- Pusher that moves magazines along a slatted deck from below. It rides on an actuator's saddle under the deck.
- Datum: middle of the saddle's top face; travel is forward, 380 mm.
- Saddle: 52 long, 40 wide, with four M4 threads at 42 x 28.
- Deck: a middle slat 16 wide, then an open gap on each side from 8 to 49 off the centre line. There are two deck heights, one on each side of the machine: undersides at 22 and 42, tops at 26 and 46. One part should suit both.
- Magazine: 240 across, 78 along, 120 high, about 2 kg when full. Push it squarely, at least 15 above the deck.
- Load: the actuator gives 60 N and stalls at 125 N.
- Clean room, 20 to 25 °C.
- Quantity: 600 a year.

A push on one point would turn the magazine, so two fingers go up through the gaps on either side of the middle slat. They are 20 mm wide and 57 mm apart, with 10.5 mm free to each edge of their gaps.

Both belong to one angle of 3 mm aluminium 5052, which takes a 3 mm inside bend without cracking. It is laser cut, bent and anodised. The slot between the fingers starts 16 mm above the saddle, so the web passes 6 mm under the lower deck's slat.

The fingers end at 62 mm. That is 16 mm above the higher deck and 36 mm above the lower one, so one part suits both.

At stall, with the push at the very tips, the fingers' foot sees 125 x 46 / (2 x 20 x 3² / 6) = 96 MPa, about half of what this alloy stands before it yields. Two M4 screws on a diagonal are enough for so light a load.

The part in FreeCAD (millimetres):

```python
"""Feeder fingers."""

import FreeCAD as App
import Part
from FreeCAD import Vector


def pair(apart, middle=0):
    return (middle - apart / 2, middle + apart / 2)


CLEARANCE = 4.5
SADDLE_L = 52
SADDLE_HOLES = (42, 28)
SLAT_PITCH = 57
FINGER_T = 3


def block(x, y, z, r=0):
    """A box, with radius r on the edges along the x axis."""
    (x0, x1), (y0, y1), (z0, z1) = x, y, z
    box = Part.makeBox(x1 - x0, y1 - y0, z1 - z0, Vector(x0, y0, z0))
    if r:
        box = box.makeFillet(r, [e for e in box.Edges if e.BoundBox.XLength > (x1 - x0) / 2])
    return box


def bend(shape, r, x, z):
    """Radius r on the edge along the y axis at x, z."""
    edges = [e for e in shape.Edges if e.CenterOfMass.isEqual(Vector(x, 0, z), 1e-4)]
    return shape.makeFillet(r, edges)


def make_feeder_fingers():
    y0, y1 = pair(SLAT_PITCH + 20)
    points = [
        (-SADDLE_L / 2, 0),
        (36, 0),
        (36, 62),
        (36 - FINGER_T, 62),
        (36 - FINGER_T, FINGER_T),
        (-SADDLE_L / 2, FINGER_T),
    ]
    section = Part.makePolygon([Vector(x, y0, z) for x, z in points + points[:1]])
    fingers = Part.Face(section).extrude(Vector(0, y1 - y0, 0))
    fingers = bend(fingers, 2 * FINGER_T, 36, 0)
    fingers = bend(fingers, FINGER_T, 36 - FINGER_T, FINGER_T)

    fingers = fingers.cut(block((30, 40), pair(SLAT_PITCH - 20), (16, 70), 3))
    for x, y in zip(*map(pair, SADDLE_HOLES)):
        fingers = fingers.cut(Part.makeCylinder(CLEARANCE / 2, FINGER_T, Vector(x, y, 0)))
    return fingers.removeSplitter()


result = make_feeder_fingers()
Part.show(result)
```
